A small waterproof camera tilts between two supports. A motor drives one side. This part is the axle on the other, and the camera's cable has to pass through it.

Datum: the outer face of the support's ball bearing, measured inward along the axis.

- Bearing: bore 4 mm, 0 to 2.5 mm; its inner ring is 5.2 mm across.
- Camera: a hole of 4.05 mm, from 4.5 to 8.9 mm. The axle turns with the camera.
- Cable: 1.2 mm thick, with an end plug that needs a 3 mm passage. It twists by 120 degrees at the outer end, thousands of times.
- At the inner end the passage is sealed with resin over a length of 1.8 mm.
- The axle must not slip inward through the bearing.
- Load: half of a 20 g camera, 0.1 N.
- Salt water. 50,000 a year.

The plug fixes the bore at 3 mm and the bearing fixes the outside at 4 mm. That leaves a wall of 0.5 mm, in salt water, so it is stainless steel 316, turned from bar and passivated.

The shank is 3.99 mm across, an easy fit in the bearing, and leaves 0.03 mm all round for adhesive in the camera's hole. It is 9.5 mm long and so ends 0.6 mm beyond that hole. A 0.3 mm chamfer leads it in.

A head 5 mm across and 0.6 mm thick stops it at the bearing. It is smaller than the inner ring's 5.2 mm, so it never rubs on the part that stands still.

The cable twists over the outer mouth, where a sharp edge would cut it. The mouth is countersunk by 0.5 mm and tumbled smooth. The plain bore gives the resin its 1.8 mm at the inner end.

CAD program (FreeCAD, mm):

```python
"""Idler pivot. Hollow, for the camera's cable, which leaves by a countersunk and tumbled mouth.
z = 0 is the bearing's outer face; z points outward, so the brief's inward measures run toward -z."""

import FreeCAD as App
import Part
from FreeCAD import Vector

PORT_D = 3
IDLER_BORE = PORT_D
PIVOT_D, PIVOT_L, PIVOT_CHAMFER, PIVOT_MOUTH, PIVOT_HEAD = 3.99, 9.5, 0.3, 0.5, (5, 0.6)

head = Part.makeCylinder(PIVOT_HEAD[0] / 2, PIVOT_HEAD[1])
shank = Part.makeCylinder(PIVOT_D / 2, PIVOT_L, Vector(0, 0, -PIVOT_L))
pivot = head.fuse(shank).removeSplitter()
end = [e for e in pivot.Edges if abs(e.CenterOfMass.z + PIVOT_L) < 1e-4]
pivot = pivot.makeChamfer(PIVOT_CHAMFER, end)

pivot = pivot.cut(Part.makeCylinder(IDLER_BORE / 2, 20, Vector(0, 0, -10)))
mouth = [e for e in pivot.Edges
         if abs(e.CenterOfMass.z - PIVOT_HEAD[1]) < 1e-4 and e.Curve.Radius < PIVOT_D / 2]
pivot = pivot.makeChamfer(PIVOT_MOUTH, mouth)

result = pivot
Part.show(result)
```
